Please design the link between the elbow and the wrist of a 30 kg robot arm. The two housings that it joins stand 366 mm apart, face to face, on one axis. Take the elbow's face as z = 0 and count angles anticlockwise from the wrist end.

The elbow's housing has a bore Ø114, 4 deep, with 12 M6 threads on Ø130 from 0° and a 5 mm dowel hole at 15°. A rubber collar, 2.5 thick, later covers this joint and should end flush with the Ø150 housing.

The wrist's housing is Ø115. It has a bore Ø80, 4 deep, 12 M4 threads on Ø94 from 15°, and a 4 mm dowel hole at 180°. This end is joined first, while the other is still open.

A bundle of wires about 8 mm thick runs through the middle. The elbow's peak is 800 N m, the wrist's 200 N m. Both joints must keep out splashes. Volume is 600 a year.

Bending decides the section. A tube of Ø115 with 5 mm walls runs flush into the wrist, and 800 N m gives 800 000 / 45 500 mm³ = 18 MPa, which is low for cast A356.

The bore stays at Ø105 over nearly the whole length, without draft, so I cast the link in sand round a core. Only the two ends are machined, and the inner web's face under the wrist's screw heads, which a long bar reaches down the bore, 361 mm from the elbow's end.

At the elbow a flange of Ø145, 9 thick, takes the M6 screws from outside; with the collar it comes to Ø150. Their Ø10 heads reach in to a radius of 60, and the tube's foot there has a radius of 59, so they just clear it. Each screw sees 2 × 800 / (12 × 0.065) = 2.1 kN.

At the wrist there is no room outside for heads. The M4 screws therefore pass an inner web, 8 thick, and are driven down the open bore. The web's Ø72 hole lets the wires and the core through. Both ends have a 3 mm spigot and a groove for a 1.5 mm O-ring.

The model, in FreeCAD:

```python
"""Forearm."""

import math
import FreeCAD as App
import Part
from FreeCAD import Vector

FOREARM = 536
LINK_FIT = 0.12  # play of a milled pilot
LEAD = 0.5  # lead-in chamfer
FOREARM_WALL, FOREARM_WEB = 5, 8
PILOT_L = 3
COLLAR_WALL = 2.5
FACE_GROOVE_W = 2
FACE_GROOVE_T = 1.2
CLEARANCE = {4: 4.5, 6: 6.6}

MEDIUM_D = 150
SMALL_D = 115
SMALL_PILOT = 80
SMALL_M = 4  # thread of the link screws
SMALL_CIRCLE = 94  # of the link screws
SMALL_DOWEL = 4

ELBOW_BRANCH = 106  # from the joint's axis to the face
ELBOW_PILOT = 114
WRIST_BRANCH = 64

# The bolted foot of the arm tube
ROOT_FLANGE_D = MEDIUM_D - 2 * COLLAR_WALL
ROOT_FLANGE_T = 9
ROOT_CIRCLE = 130  # of M6 screws
ROOT_COUNT = 12
ROOT_DOWEL = 5
FOREARM_L = FOREARM - ELBOW_BRANCH - WRIST_BRANCH


def polar(r, angle, z=0):
    return Vector(r * math.cos(math.radians(angle)), r * math.sin(math.radians(angle)), z)


def spin(*corners):
    """Revolves a half section through corners (diameter, z) about the z axis."""
    points = [Vector(d / 2, 0, z) for d, z in corners]
    face = Part.Face(Part.makePolygon(points + points[:1]))
    return face.revolve(Vector(0, 0, 0), Vector(0, 0, 1), 360)


def ring(bore, d, z0, z1):
    outside = Part.makeCylinder(d / 2, z1 - z0, Vector(0, 0, z0))
    return outside.cut(Part.makeCylinder(bore / 2, z1 - z0 + 2, Vector(0, 0, z0 - 1)))


def holes(d, depth, circle, count, start, z, way):
    """Evenly spaced holes that go into a face at z, up (way 1) or down (way -1)."""
    return [Part.makeCylinder(d / 2, depth, polar(circle / 2, start + 360 * k / count, z), Vector(0, 0, way))
            for k in range(count)]


def dowel_hole(d, circle, angle, z, way):
    """A reamed blind hole and the drill that goes before the reamer."""
    depth = d + LEAD
    return holes(d, depth, circle, 1, angle, z, way) + holes(d - 0.2, depth + 1, circle, 1, angle, z, way)


def forearm_holes():
    root_depth = 5.5
    return [*holes(CLEARANCE[6], ROOT_FLANGE_T, ROOT_CIRCLE, ROOT_COUNT, 0, 0, 1),
            *dowel_hole(ROOT_DOWEL, ROOT_CIRCLE, 180 / ROOT_COUNT, 0, 1),
            *holes(CLEARANCE[SMALL_M], FOREARM_WEB, SMALL_CIRCLE, 12, 15, FOREARM_L, -1),
            *dowel_hole(SMALL_DOWEL, SMALL_CIRCLE, 180, FOREARM_L, -1)]


def root_corners():
    """Pilot and flange of an arm tube, from the axis out and back to the tube."""
    pilot = ELBOW_PILOT - LINK_FIT
    return [(0, -PILOT_L), (pilot - 2 * LEAD, -PILOT_L), (pilot, -PILOT_L + LEAD), (pilot, 0),
            (ROOT_FLANGE_D, 0), (ROOT_FLANGE_D, ROOT_FLANGE_T), (SMALL_D + 3, ROOT_FLANGE_T),
            (SMALL_D + 3, ROOT_FLANGE_T + 3.5), (SMALL_D, ROOT_FLANGE_T + 6)]


def forearm_skin():
    end, pilot = FOREARM_L, SMALL_PILOT - LINK_FIT
    tip = [(pilot, end), (pilot, end + PILOT_L - LEAD), (pilot - 2 * LEAD, end + PILOT_L), (0, end + PILOT_L)]
    return spin(*root_corners(), (SMALL_D, end), *tip)


def forearm_room(past=1):
    inside, under, bore = SMALL_D - 2 * FOREARM_WALL, FOREARM_L - FOREARM_WEB, SMALL_PILOT - 8
    bottom = -PILOT_L - past
    room = Part.makeCylinder(inside / 2, under - bottom, Vector(0, 0, bottom))
    rim = [e for e in room.Edges if e.BoundBox.ZMin > under - 0.1]
    room = room.makeFillet(1, rim)
    return [room, Part.makeCylinder(bore / 2, FOREARM_L + PILOT_L + past, Vector(0, 0, 0))]


forearm = forearm_skin()
for tool in forearm_room():
    forearm = forearm.cut(tool)

root_groove = ELBOW_PILOT + 2
end_groove = SMALL_CIRCLE + 10
forearm = forearm.cut(ring(root_groove, root_groove + 2 * FACE_GROOVE_W, 0, FACE_GROOVE_T))
forearm = forearm.cut(ring(end_groove, end_groove + 2 * FACE_GROOVE_W, FOREARM_L - FACE_GROOVE_T, FOREARM_L))
for hole in forearm_holes():
    forearm = forearm.cut(hole)

result = forearm.removeSplitter()
Part.show(result)
```
